This lid closes the top of an inspection drone's body and carries its upward sensors and lights. Datum: centre of the joint plane, x right, y forward, in mm.
- Body rim: x ±65, y from -131 to 124, with a nose that narrows from 81 wide there to 60 at y 131. A foam strip 2 wide lies on it, 0.7 high when squeezed.
- Bosses for 2.2 mm thread-forming screws, level with the joint: (±58, -110), (±58, -45), (±58, 28). M3 posts: (±42, 104).
- 40 mm fan at (0, 89); warm air also leaves near (±30, -55).
- Windows: 12 mm glass at (±42, -102), 11 mm at (±6.5, -104); 20 mm lamps at (±26, -84); 17 mm beacon at (0, -14).
- 12 mm power button at (0, -38); USB ports at (±18, 10), each needing a 9 × 18 opening and a 2.5 hole 17 ahead for its cap.
- Camera modules reach 2.5 above the joint, and the fan's duct, 37 across, reaches 3.9.
- IP45 outdoors; 20,000 a year.

Everything opens upward, so I make the lid a shallow dish that a plain two-plate mould can form, parted at the rim. PC-ABS is tough enough for a cover.

The dish is 6 mm high with a 1.6 mm top, which leaves 4.4 mm inside over camera modules that need 2.5 and a fan duct that needs 3.9. Its sides lean in by 30°. The rim is 1.8 mm wide and presses on the foam, while the screw seats stand on the bosses and so fix the squeezed foam's height at 0.7 mm.

Screw heads sink into wells with 1.6 mm floors. Each window and lamp gets a raised rim 1.5 mm high with a seat 0.2 mm wider than the glass, which centres it for bonding. The opening below is 2.5 mm smaller than the glass and gives it a ledge.

Over the fan lie seven slots 2.6 mm wide within a 38 mm circle, and each side vent has five. They are narrow enough to carry a bonded filter mesh underneath.

The part in build123d (millimetres):

```python
"""Top cover. The joint plane lies at z = 414; x and y are as in the brief."""

from math import hypot, sqrt
from build123d import *

DRAFT = 1.0
SMALL_CLEAR = 2.5
M3_CLEAR = 3.4
PCB = 1.6
BELLY_Z = 261
LID_Z = 414
TOP_Z = 420
BODY_Y = 131
COVER_WALL = 1.6
VENT_SLOT = (22, 6)
GRILLE_D = 38
GRILLE_SLOT = 2.6
GRILLE_PITCH = 5
BELLY_LAMP, BELLY_BEACON, BELLY_EYE, BELLY_RANGER = (27, -90), (0, -90), (43, -104), (0, -114)
PORT_HOLE = (9, 18)
CAP_ANCHOR, ANCHOR_D = 17, 2.5  # the stud of a port cap's tether
WELL_D, WELL_FLOOR = 4.8, 1.6
SHELL_X = 65
SHELL_WALL = 1.8
BROW_Y = 124
NOSE_X = 30
LID_PLAN = [(SHELL_X, -BODY_Y, 6), (SHELL_X, BROW_Y, 6), (41, BROW_Y), (NOSE_X, BODY_Y, 8)]
LID_SLOPE = 30
FRONT_EYE_Z, REAR_EYE_Z, EYE_X, SIDE_EYE, SIDE_BAR_Y = 398, 404, 52, 94, -4  # side sensors
FRONT_RANGER_X = -20
RANGER_PITCH = 13
EYE_GLASS = 12
RANGER_GLASS = 11
LAMP_LENS = 20
BEACON_LENS = 17
BEZEL_H = 1.5
BEZEL_RIM = 2.0
BAR_Y = 111.5
REAR_BAR_Y = -118.5
BAR_X = 52.5
LID_SCREWS = [(58, -110), (58, -45), (58, 28)]
TOP_FAN, TOP_PORT, TOP_BEACON, TOP_BUTTON = (0, 89), (18, 10), (0, -14), (0, -38)
TOP_VENT, TOP_LAMP, TOP_EYE, TOP_RANGER = (30, -55), (26, -84), (42, -102), (0, -104)
BUTTON_D = 12
BELLY_BOARD_Z = 274
TOP_BOARD_Z = 405.4
CORE_POSTS = [(42, 62), (42, 104)]
CUT = Mode.SUBTRACT
WAYS = {"x": Vector(1, 0, 0), "y": Vector(0, 1, 0), "z": Vector(0, 0, 1)}


def pair(*points):
    """Each point and its mirror image across x = 0."""
    return [(side * x, y) for x, y in points for side in (1, -1)]


def symmetric(half):
    return [*half, *((-x, *rest) for x, *rest in reversed(half))]


def circle(d, at=(0, 0)):
    return [(*at, d / 2)]


def circles(d, points):
    return [circle(d, p) for p in points]


def rect(w, h, at=(0, 0), r=0):
    return [(at[0] + i * w / 2, at[1] + j * h / 2, r) for i, j in ((-1, -1), (1, -1), (1, 1), (-1, 1))]


def inset(sketch, d):
    """The sketch with every side moved inward by d."""
    if len(sketch) == 1:
        return [(*sketch[0][:2], sketch[0][2] - d)]
    points = [Vector(*p[:2]) for p in sketch]
    sides = [(b - a).normalized() for a, b in zip(points, points[1:] + points[:1])]
    hand = 1 if sum(a.cross(b).Z for a, b in zip(points, points[1:] + points[:1])) > 0 else -1
    moved = []
    for k, (x, y, *r) in enumerate(sketch):
        a, b = sides[k - 1], sides[k]
        shift = WAYS["z"].cross(a + b) * (hand * d / (1 + a.dot(b)))
        convex = 1 if a.cross(b).Z * hand > 0 else -1
        moved.append((x + shift.X, y + shift.Y, max(r[0] - convex * d, 0) if r and r[0] else 0))
    return moved


def face_of(sketch):
    if len(sketch) == 1:
        return Face(Wire.make_circle(sketch[0][2], Plane((*sketch[0][:2], 0))))
    face = Face(Wire.make_polygon([p[:2] for p in sketch]))
    for x, y, *r in sketch:
        if r and r[0]:
            face = face.fillet_2d(r[0], [min(face.vertices(), key=lambda v: hypot(v.X - x, v.Y - y))])
    return face


def across(axis, at):
    """The sketch plane square to an axis. Its coordinates are (y, z), (x, z) or (x, y)."""
    return {"x": Plane.YZ, "y": Plane.XZ, "z": Plane.XY}[axis].offset(-at if axis == "y" else at)


def prism(sketch, start, end, taper=0.0, axis="z"):
    """The sketch at full size at start, drawn to end with its sides leaning in by taper."""
    way = WAYS[axis] * (1 if end > start else -1)
    solid = Solid.extrude(across(axis, start) * face_of(sketch), way * abs(end - start))
    if not taper:
        return solid
    sides = [f for f in solid.faces() if abs(f.normal_at().dot(way)) < 0.5]
    return solid.draft(sides, Plane(WAYS[axis] * start, z_dir=way), taper)


def pad(sketches, start, end, taper=0.0, axis="z", mode=Mode.ADD, at=(Location(),)):
    """Extrudes one sketch or several into the part being built, at each place."""
    sketches = sketches if isinstance(sketches[0], list) else [sketches]
    add([place * prism(s, start, end, taper, axis) for s in sketches for place in at], mode=mode)


def pocket(sketches, start, end, taper=0.0, axis="z", at=(Location(),)):
    pad(sketches, start, end, taper, axis, CUT, at)


def bezels(windows):
    """Raised rims with a seat for a bonded window. Each is (place on the outer face with z outward, glass diameter)."""
    add([at * prism(circle(d + 2 * BEZEL_RIM + 1), -1, BEZEL_H, 15) for at, d in windows])
    add([at * prism(circle(d + 0.2), 0, BEZEL_H + 1) for at, d in windows], mode=CUT)
    add([at * prism(circle(d - 2.5), 0, -2.6, 2) for at, d in windows], mode=CUT)


def screw_wells(body, points, face, outside, d=WELL_D, wall=1.4, taper=DRAFT):
    """Sunk seats for screw heads, from a cover's outside down to its joint face."""
    floor = face + (WELL_FLOOR if outside > face else -WELL_FLOOR)
    add([s for p in points for s in (prism(circle(d + 2 * wall, p), face, outside, -taper) & body).solids()])
    pocket(circles(d, points), floor, outside, -taper)


def grille(at):
    """Slots that fill a fan's circle."""
    offsets = [GRILLE_PITCH * k for k in range(-3, 4)]
    return [rect(GRILLE_SLOT, sqrt(GRILLE_D**2 - 4 * x**2), (at[0] + x, at[1]), 1) for x in offsets]


def port_holes(at):
    return [rect(*PORT_HOLE, at, 3), circle(ANCHOR_D, (at[0], at[1] + CAP_ANCHOR))]


def facing(origin, z, x=None):
    return Location(Plane(origin, x_dir=x, z_dir=z))


FLIP = Rot(0, 180, 0)
FACES = [
    (facing((0, BAR_Y, FRONT_EYE_Z), (0, 1, 0), (-1, 0, 0)), BROW_Y - BAR_Y, (EYE_X, 0), (-FRONT_RANGER_X, 0), 90),
    (facing((0, REAR_BAR_Y, REAR_EYE_Z), (0, -1, 0), (1, 0, 0)), BODY_Y + REAR_BAR_Y, (EYE_X, 0), (0, 0), 0),
    (facing((BAR_X, SIDE_BAR_Y, REAR_EYE_Z), (1, 0, 0), (0, 1, 0)), SHELL_X - BAR_X, (SIDE_EYE, 0), (0, 0), 0),
    (facing((-BAR_X, SIDE_BAR_Y, REAR_EYE_Z), (-1, 0, 0), (0, -1, 0)), SHELL_X - BAR_X, (SIDE_EYE, 0), (0, 0), 0),
    (Pos(0, 0, BELLY_BOARD_Z - PCB) * FLIP, BELLY_BOARD_Z - PCB - BELLY_Z, BELLY_EYE, BELLY_RANGER, 0),
    (Pos(0, 0, TOP_BOARD_Z + PCB), TOP_Z - TOP_BOARD_Z - PCB, TOP_EYE, TOP_RANGER, 0),
]
NOSE_OUT = [BODY_Y - BROW_Y, 0, 0, 0, 0, 0]
EYES = [face * Pos(*p) for face, _, eye, _, _ in FACES for p in pair(eye)]
RANGERS = [face * Pos(*at) * Rot(0, 0, turn) for face, _, _, at, turn in FACES]
EYE_WINDOWS = [at * Pos(0, 0, FACES[k // 2][1]) for k, at in enumerate(EYES)]
RANGER_WINDOWS = [at * Pos(side * RANGER_PITCH / 2, 0, face[1] + out) for at, face, out in zip(RANGERS, FACES, NOSE_OUT) for side in (1, -1)]
LAMPS = [*(Pos(*p, BELLY_Z) * FLIP for p in pair(BELLY_LAMP)), *(Pos(*p, TOP_Z) for p in pair(TOP_LAMP))]
BEACONS = [Pos(*BELLY_BEACON, BELLY_Z) * FLIP, Pos(*TOP_BEACON, TOP_Z)]


def ranger_waists(*faces):
    """Fills the rims of a ranger's two windows out to one oval."""
    waist = rect(RANGER_PITCH, RANGER_GLASS + 2 * BEZEL_RIM + 0.6, (-RANGER_PITCH / 2, 0))
    pad(waist, -1, BEZEL_H, 15, at=[RANGER_WINDOWS[2 * k] for k in faces])


def windows_of(*faces):
    return [(at, d) for k in faces for places, d in ((EYE_WINDOWS, EYE_GLASS), (RANGER_WINDOWS, RANGER_GLASS)) for at in places[2 * k : 2 * k + 2]]


plan, posts = symmetric(LID_PLAN), pair(CORE_POSTS[1])
dish = prism(plan, LID_Z, TOP_Z, LID_SLOPE)
with BuildPart() as cover:
    add(dish)
    pocket(inset(plan, SHELL_WALL), LID_Z, TOP_Z - COVER_WALL, LID_SLOPE)
    screw_wells(dish, pair(*LID_SCREWS), LID_Z, TOP_Z)
    screw_wells(dish, posts, LID_Z, TOP_Z, 6.4)
    vents = [rect(VENT_SLOT[0], GRILLE_SLOT, (x, y + GRILLE_PITCH * k), 1) for x, y in pair(TOP_VENT) for k in range(-2, 3)]
    ports = [hole for p in pair(TOP_PORT) for hole in port_holes(p)]
    screws = circles(SMALL_CLEAR, pair(*LID_SCREWS)) + circles(M3_CLEAR, posts)
    pocket([*grille(TOP_FAN), *vents, *ports, *screws, circle(BUTTON_D + 0.4, TOP_BUTTON)], LID_Z, TOP_Z)
    ranger_waists(5)
    bezels([*windows_of(5), *((at, LAMP_LENS) for at in LAMPS[2:]), (BEACONS[1], BEACON_LENS)])

result = cover.part
```
